Inside a van's reduction gear, a ring has to keep a gear and a ball bearing apart on their shaft.

- Shaft: 20.01 mm diameter where the ring sits, turning at up to 2,000 rpm.
- The gear's side face and the bearing's face are 10 mm apart.
- The gear's bore is chamfered to 23.4 mm diameter at that face. Its keyway, 6 mm wide, cuts through the face too, out to 13.8 mm from the shaft's axis.
- The bearing is a 6204. Its inner ring has a 1 mm corner at the bore and is about 28.6 mm across outside. The ring must not touch anything beyond that.
- End thrust passes through the ring: up to 1.3 kN at peak motor torque, in splash oil.
- It is slipped on by hand before the bearing is pressed on.
- One per gearbox, 1,000 a year.

Only the length matters closely here: 10 mm, with both faces turned square so that the bearing isn't tilted.

The outside is 27 mm, which stays on the bearing's inner ring with 0.8 mm to spare all round. With 0.5 mm chamfers the faces reach out to 26 mm. On the gear side they bear from 23.4 to 26 mm, except across the keyway: about 93 mm², so 1.3 kN presses with 14 MPa. Mild steel S235 carries that without hardening, and the ring doesn't slide on anything.

The bore is 20.2 mm. That leaves 0.19 mm on the shaft, enough to slip on by hand, and 0.3 mm chamfers lead it on. The ring is turned from bar and parted off. Oil protects it, so it needs no coating.

CAD program (CadQuery, mm):

```python
"""Gear spacer."""

import cadquery as cq

FIRST_Z = 12
FIRST_W = 20
BEARING_Z = 42


def turned(profile):
    """Revolves a profile of (radius, z) about z."""
    return cq.Workplane("XZ").polyline(profile).close().revolve(360, (0, 0), (0, 1))


def chamfered_bore(d, start, end, lead_in):
    return [(d / 2 + lead_in, start), (d / 2, start + lead_in), (d / 2, end - lead_in), (d / 2 + lead_in, end)]


SPACER_L = BEARING_Z - FIRST_Z - FIRST_W
SPACER = ([(13, 0), (13.5, 0.5), (13.5, SPACER_L - 0.5), (13, SPACER_L)], chamfered_bore(20.2, 0, SPACER_L, 0.3))


def make_gear_spacer():
    outside, bore = SPACER
    return turned([*outside, *bore[::-1]])


result = make_gear_spacer()
```
